Behind each wheel of a delivery robot, a brake and an encoder board with its plug stick out of the wheel carrier and need a sealed cover. From the carrier's face, these parts reach 49 mm inboard and are up to 56 mm wide; the battery housing's wall stands 70 mm away. The carrier has an 84 mm bore with a 2 mm O-ring in it, centred 3.1 mm below the face, in a groove 87 mm across. Three M4 threads lie evenly on a 97 mm circle, one of them opposite the socket. Six M5 screw heads, 8.5 mm across, stand on the face on the same circle, 30° to either side of each thread. A sealed M16 × 1.5 cable socket must point sideways, its axis 48 mm from the face, and needs a flat seat with a 16.5 mm hole. Spray, grit and stones hit the cover from below. Production takes 600 a year.

Stones and spray ask for a tough closed cup, and 600 a year pay for a simple mould. I choose PA6 with 30 % glass, in a general wall of 2.5 mm.

The cup is 61 mm deep, which covers the encoder and its plug and stays 9 mm off the battery housing. Its sides have draft, and its end is rounded 3 mm inside and 5.5 mm outside, so the wall keeps its thickness round the corner.

A spigot 5.6 mm long enters the carrier past the O-ring. It is about 83.6 mm across there, which squeezes the 2 mm cord to 1.7 mm. Outside the bore, a flange 3 mm thick carries three ears for the screws.

The socket sits on a flat pad whose wall is 4.4 mm. Its hole lies across the mould's opening direction, so it is drilled afterwards in a jig, and the mould needs no slide.

The part in build123d (millimetres):

```python
"""Drive cover. z runs inboard from the wheel's outer face, so that the carrier's face lies at z = 96; the socket points along x."""

import math
from build123d import *

DRAFT = 1
CARRIER_T = 24
CARRIER_Z = 72
CARRIER_BORE = 84
COVER_END = 157
OUTLET_Z, OUTLET_R, OUTLET_WALL, OUTLET_HOLE = 144, 41.5, 4.4, 16.5  # the cover's flat, for a panel socket M16 x 1.5


def bolt_circle(count, diameter, start=0):
    return [(diameter / 2 * math.cos(a), diameter / 2 * math.sin(a)) for a in (math.radians(start + 360 * k / count) for k in range(count))]


COVER_SCREWS = bolt_circle(3, 97, 60)
CUT = Mode.SUBTRACT
X = Vector(1, 0, 0)
Y = Vector(0, 1, 0)
CLEAR = {3: 3.4, 4: 4.5, 5: 5.5, 6: 6.6, 8: 9}


def rod(d, z0, z1, at=((0, 0),), mode=Mode.ADD, on=Plane.XY):
    with Locations(*(on * Pos(x, y, (z0 + z1) / 2) for x, y in at)):
        Cylinder(d / 2, abs(z1 - z0), mode=mode)


def holes(d, z0, z1, at=((0, 0),), on=Plane.XY):
    rod(d, z0, z1, at, CUT, on)


def polygon(points, on=Plane.XY):
    """A sketch through the points; a third number rounds that corner."""
    flat = [p[:2] for p in points]
    if sum(a[0] * b[1] - b[0] * a[1] for a, b in zip(flat, flat[1:] + flat[:1])) < 0:
        flat.reverse()
    with BuildSketch(on) as sketch:
        Polygon(*flat, align=None)
        for x, y, radius in (p for p in points if len(p) == 3):
            fillet(sketch.vertices().sort_by_distance((x, y, 0))[0], radius)
    return sketch.sketch


def window(x, y, length, width, radius, on=Plane.XY):
    with BuildSketch(on) as sketch:
        with Locations((x, y)):
            RectangleRounded(length, width, radius)
    return sketch.sketch


def chamfered(section):
    """A half section as plain (radius, height) corners."""
    plain, out = [Vector(p[0] / 2, p[1]) for p in section], []
    for k, p in enumerate(section):
        near = (plain[k - 1], plain[(k + 1) % len(plain)])
        out += [plain[k] + (n - plain[k]).normalized() * p[2] for n in near] if len(p) == 3 else [plain[k]]
    return [(v.X, v.Y) for v in out]


def turned(section, mode=Mode.ADD):
    revolve(polygon(chamfered(section), Plane.XZ), Axis.Z, mode=mode)


COVER_Z, COVER_SPIGOT = CARRIER_Z + CARRIER_T, 5.6
COVER_WALL, COVER_ROUND, COVER_BLEND = 2.5, 3, 1.5  # the radius inside its end and beside its ears, and that at its flange
COVER_FLANGE, COVER_FLANGE_T, COVER_EAR = 87.5, 3, 11.2
OUTLET = Plane((OUTLET_R, 0, OUTLET_Z), Y, X.rotate(Axis.Y, -DRAFT))


def cover_flange():
    with BuildSketch(Plane.XY.offset(COVER_Z)) as flange:
        Circle(COVER_FLANGE / 2)
        with Locations(*COVER_SCREWS):
            Circle(COVER_EAR / 2)
        fillet(flange.vertices().filter_by(lambda v: abs(math.hypot(v.X, v.Y) - COVER_FLANGE / 2) < 0.01 and abs(v.Y) > 1), COVER_ROUND)
    return flange.sketch


def cover_flat(depth, width, top, edge):
    """The drafted pad for the socket, or the room that lies so deep behind its face; edge rounds its end."""
    foot = OUTLET_R - depth + (OUTLET_Z - COVER_Z) * math.tan(math.radians(DRAFT))
    with BuildPart() as pad:
        extrude(window(foot - 10, 0, 20, width, edge + 1.3, Plane.XY.offset(COVER_Z)), top - COVER_Z, taper=DRAFT)
        fillet(pad.edges().group_by(Axis.Z)[-1], edge)
    return pad.part


def cover_moulding():
    """The cover before the socket's hole is drilled."""
    mouth, shoulder, roof_z = COVER_Z - COVER_SPIGOT, COVER_Z + COVER_FLANGE_T, COVER_END - COVER_WALL
    pad, room = cover_flat(0, 29, COVER_END, 2), cover_flat(OUTLET_WALL, 24, roof_z, 1)
    with BuildPart() as cover:
        turned([(0, mouth), (CARRIER_BORE - 0.45, mouth, 0.6), (CARRIER_BORE - 0.25, COVER_Z), (0, COVER_Z)])
        extrude(cover_flange(), COVER_FLANGE_T, taper=2 * DRAFT)
        revolve(polygon([(0, COVER_Z), (42, COVER_Z), (42, shoulder), (40, shoulder, COVER_BLEND), (38.75, COVER_END, COVER_ROUND + COVER_WALL), (0, COVER_END)], Plane.XZ), Axis.Z)
        add(pad)
        revolve(polygon([(0, mouth), (39.5, mouth), (39.3, COVER_Z + 1, COVER_BLEND), (37.5, COVER_Z + 2.5, COVER_BLEND), (36.25, roof_z, COVER_ROUND), (0, roof_z)], Plane.XZ), Axis.Z, mode=CUT)
        add(room, mode=CUT)
        holes(CLEAR[4], COVER_Z, shoulder, COVER_SCREWS)
    return cover.part


with BuildPart() as cover:
    add(cover_moulding())
    holes(OUTLET_HOLE, -10, 0, on=OUTLET)

result = cover.part
```
